- Cross wall in a stage spotlight: rear end of the cooling duct and carrier of the LED's driver board.
- Datum: beam axis; y left, z up.
- Shell inside: 215.6 x 181.6 mm, corner radius 52.8. Side walls at y = ±99.8 up to z = ±26, from where they slope out at 45° to y = ±106.8; the jaws that hold them reach in to y = ±104.9 for z = ±35 to ±43. Ledges reach in to z = ±86.8 for y = ±41 to ±52, screw ports to z = ±83 for y = ±52 to ±60, and side ports to y = ±100 for z = ±40 to ±48. Gaps of about 1 mm are allowed.
- Side walls: 3.5 mm tapping screws at z = 0, 8 mm behind the plate.
- Fan decks in front: M4 threads at (±52, ±64).
- Board behind: M3 screws at y = -58 and 34, z = 28 and 72, with 4 mm of space. A soft pad brings 5 W into the plate.
- Plugs and leads need openings near (±80, -29), about 20 x 45 mm. Wire loom: 16 mm grommet hole at (72, 40).
- The vented top cover, outer face at z = 92, must fit one way only. Its vents are at the rear end only; two of them, 8 mm wide, cross above the plate, from 1.5 to 37.5 mm on each side of y = 0.
- 1,500 a year.

The plate has to take heat from the board and pass it to the duct's air, so it is 2 mm 5052 aluminium, left bare. It is laser-cut with two bends.

The outline follows the shell about 1 mm inside it, with a notch at each corner for ledge and port. The notch is stepped, to z = ±82 at the port and ±85.8 at the ledge: cut to ±82 over its whole width, it would leave 4.8 mm open at the ledge. At the sides the outline keeps to y = ±99 only along the flat of the side walls and at the side ports. Between these it follows the side wall's slope out to y = ±106 and passes the jaw at ±103.9, and beyond each port it runs out to the shell. Cut straight at ±99 all the way, it would leave a gap of nearly 8 mm open to the air above and below each side port. An ear 30 mm wide bends back at each side and lies flat on the side wall. Its 2.8 mm hole lets the tapping screw cut its own thread. Reliefs beside the ears keep the bends from tearing the edge. The ears are bent on a die at most 50 mm long, as the plate reaches out past the bends above and below them.

At the top a lug 8 mm wide stands up into the vent at y = 19.5 and ends at z = 92.5. Turned round, the cover has no vent there and won't sit down.

Four 4.2 mm holes take pressed-in standoffs for the board, and 4.5 mm holes the deck screws. The two windows are 22 x 46 mm with 5 mm corners, and the loom has its 16 mm hole.

CAD program (FreeCAD, mm):

```python
"""Supply plate. The sink's rear wall; it carries the LED's current supply, the dimmer board.

Drawn flat: x here is the brief's y (left), y is its z (up), and z points forward from the plate's rear face.
"""

import FreeCAD as App
import Part
from FreeCAD import Vector

CLEAR = {3: 3.4, 4: 4.5, 5: 5.5, 6: 6.6, 8: 8.5}  # clearance holes


def four(x, y):
    return [(a * x, b * y) for a in (-1, 1) for b in (-1, 1)]


half_h = 93
corner_r = 55
wall = 2.2
half_w = 110
plate_t, skin_t = 2, 1.2  # plates and brackets; panels, covers and control box
ports = [(104, 44), (56, 87)]
port_boss = 4
band_z, recess_z, recess_y = 33, 26, 101  # the side walls slope out from recess_z to band_z
panel_y = recess_y - skin_t
jaw_y = 104.9  # inner face of the jaws that hold the side walls
ledge_y, ledge_z = 41, 86.8  # inner edge and underside of the cover's ledges
cover_z = 92
vent_l = 36
vent_web = 3
grommet_d = 16
ear_back = 8
ear_w = 30
wall_gap, wall_w = 1, 198  # the plates round the sink close the shell against air and light
loom = (72, 40)
lead_windows, lead_window = [(-80.5, -29), (80.5, -29)], (22, 46)  # room for the receptacles and leads behind the sockets
dimmer_at = (-12, 50)
dimmer_holes = four(46, 22)
deck_holes = four(52, 64)


def shifted(place, points):
    return [(place[0] + x, place[1] + y) for x, y in points]


def edges_along(shape, axis):
    return [e for e in shape.Edges if abs(e.tangentAt(e.FirstParameter).dot(axis)) > 0.99]


def rounded(w, h, r, places):
    """Blocks of the plate's thickness with rounded corners."""
    blocks = []
    for x, y in places:
        block = Part.makeBox(w, h, plate_t, Vector(x - w / 2, y - h / 2, 0))
        blocks.append(block.makeFillet(r, edges_along(block, Vector(0, 0, 1))))
    return Part.makeCompound(blocks)


def wall_plate():
    """Fills the shell, about 1 mm clear of the side walls, jaws, ports and ledges."""
    inset, side, port_r = wall + wall_gap, wall_w / 2, port_boss + wall_gap
    (side_x, side_y), (top_x, top_y) = ports
    corner = [  # upper left corner, from the side wall to the ledge
        (side, recess_z + wall_gap),  # out along the side wall's slope
        (side + band_z - recess_z, band_z + wall_gap),
        (jaw_y - wall_gap, band_z + wall_gap),  # past the jaw
        (jaw_y - wall_gap, side_y - port_r),
        (side, side_y - port_r),  # round the side port
        (side, side_y + port_r),
        (half_w, side_y + port_r),  # out to the shell
        (half_w, half_h),
        (top_x + port_r, half_h),  # round the port at the top
        (top_x + port_r, top_y - port_r),
        (top_x - port_r, top_y - port_r),
        (top_x - port_r, ledge_z - wall_gap),  # under the ledge
        (ledge_y - wall_gap, ledge_z - wall_gap),
        (ledge_y - wall_gap, half_h),
    ]
    outline = (
        corner
        + [(-x, y) for x, y in corner[::-1]]
        + [(-x, -y) for x, y in corner]
        + [(x, -y) for x, y in corner[::-1]]
    )
    wire = Part.makePolygon([Vector(x, y, 0) for x, y in outline + outline[:1]])
    return (
        rounded(2 * (half_w - inset), 2 * (half_h - inset), corner_r - inset, [(0, 0)])
        .common(Part.Face(wire).extrude(Vector(0, 0, plate_t)))
    )


def ears():
    """The two ears of a cross plate, which the side panels are screwed to."""
    depth = ear_back + 6

    def block(half, height, r):
        box = Part.makeBox(2 * half, ear_w, height, Vector(-half, -ear_w / 2, -depth))
        top = [e for e in edges_along(box, Vector(0, 1, 0)) if e.CenterOfMass.z > -depth / 2]
        return box.makeFillet(r, top)

    outside = block(panel_y, depth + plate_t, 2 * plate_t)
    inside = block(panel_y - plate_t, depth, plate_t)
    screws = Part.makeCylinder(1.4, 2 * half_w, Vector(-half_w, 0, -ear_back), Vector(1, 0, 0))
    return outside.cut(inside).cut(screws)


plate = (
    wall_plate()
    # reliefs round the ears
    .cut(rounded(10, ear_w + 2 * plate_t, 1, [(-wall_w / 2, 0), (wall_w / 2, 0)]))
    # stands in a vent of the top cover, which so fits one way only
    .fuse(rounded(8, 5, 1, [((vent_l + vent_web) / 2, cover_z - 2)]))
    .fuse(ears())
    .removeSplitter()
)

holes = [
    Part.makeCylinder(d / 2, plate_t, Vector(x, y, 0))
    for d, places in (
        (CLEAR[4], deck_holes),
        (4.2, shifted(dimmer_at, dimmer_holes)),
        (grommet_d, [loom]),
    )
    for x, y in places
]

result = plate.cut(Part.makeCompound(holes)).cut(rounded(*lead_window, 5, lead_windows)).removeSplitter()
Part.show(result)
```
